- This beam ties the two front posts of a vibration isolation table's frame together. It also carries a castor, the air regulator and two tube tees.
- Datum: the beam's centre, x along it, z up, front toward −y.
- Posts: 150 mm square with 12 mm corner radii, their faces at x = ±200.
- Castor: two bars cross the underside at z = −75, x = ±51.
- Regulator bracket: against the front at y = −50, with two M5 screws at x = ±15, z = 53.
- Tees: against the back at y = 50, with one M3 screw each at x = 40 and x = −110, z = −48.
- A nameplate of 56 x 34 mm goes on the front at x = −163, z = −42.
- Load: a 300 kg table rolling on two opposite castors puts 300 × 9.81 / 2 = 1.47 kN upward at mid-span.
- The front must stay free of screw ends from the tees. Indoor use; 100 a year.

Flat faces are needed at the front and back for fittings, below for the castor, and at the ends for the posts. I use rectangular S235 tube, 100 x 150 mm with a 3 mm wall, sawn square to 400 mm and welded between the posts. At 100 mm wide it stays on the 126 mm flat of each post.

Bending is slight. Taken as a point load, 1.47 kN × 400 / 4 = 147 N·m on a section modulus of about 61,000 mm³ gives 2.4 MPa. The wall can therefore be chosen for weight and for its threads.

For the tees, 3 mm gives an M3 screw six turns, so those two holes are tapped straight into the back wall. An M5 screw would get fewer than four turns. The bracket's two holes in the front wall are therefore 7 mm, for rivet nuts. Every hole goes through one wall only, which keeps the opposite face clean.

The part in OpenSCAD (millimetres):

```openscad
// Front beam.

$fn = 96;

LEG_X = 275;
LEG = 150;
BEAM_W = 100;
BEAM_H = 150;
BEAM_R = 7;
BEAM_Z = 146;
BEAM_WALL = 3;
BEAM_MID = BEAM_Z + BEAM_H / 2;
END_BEAM_L = 2 * LEG_X - LEG;
REG_Z = 231;
BONNET_SHOULDER = 23;
BRACKET_SCREW_PITCH = 30;
BRACKET_SCREW_Z = 20;
RIVET_NUT_D = 7;
BRACKET_HOLE_Z = REG_Z + BONNET_SHOULDER + BRACKET_SCREW_Z - BEAM_MID;
TEE_EYE = 9;
TEE_SCREW = 3;
TEE_Z = 182;
FRONT_TEE_XS = [40, -110];
TEE_HOLE_Z = TEE_Z - TEE_EYE - BEAM_MID;

module rounded_rectangle(w, h, r) {
    offset(r = r)
        square([w - 2 * r, h - 2 * r], center = true);
}

module beam(length) {
    rotate([90, 0, 90])
        linear_extrude(height = length, center = true)
            difference() {
                rounded_rectangle(BEAM_W, BEAM_H, BEAM_R);
                rounded_rectangle(BEAM_W - 2 * BEAM_WALL, BEAM_H - 2 * BEAM_WALL, BEAM_R - BEAM_WALL);
            }
}

difference() {
    beam(END_BEAM_L);

    // for the tees
    for (x = FRONT_TEE_XS)
        translate([x, 0, TEE_HOLE_Z])
            rotate([-90, 0, 0])
                cylinder(h = BEAM_W, d = TEE_SCREW);

    // for the regulator's bracket
    for (side = [-1, 1])
        translate([side * BRACKET_SCREW_PITCH / 2, 0, BRACKET_HOLE_Z])
            rotate([90, 0, 0])
                cylinder(h = BEAM_W, d = RIVET_NUT_D);
}
```
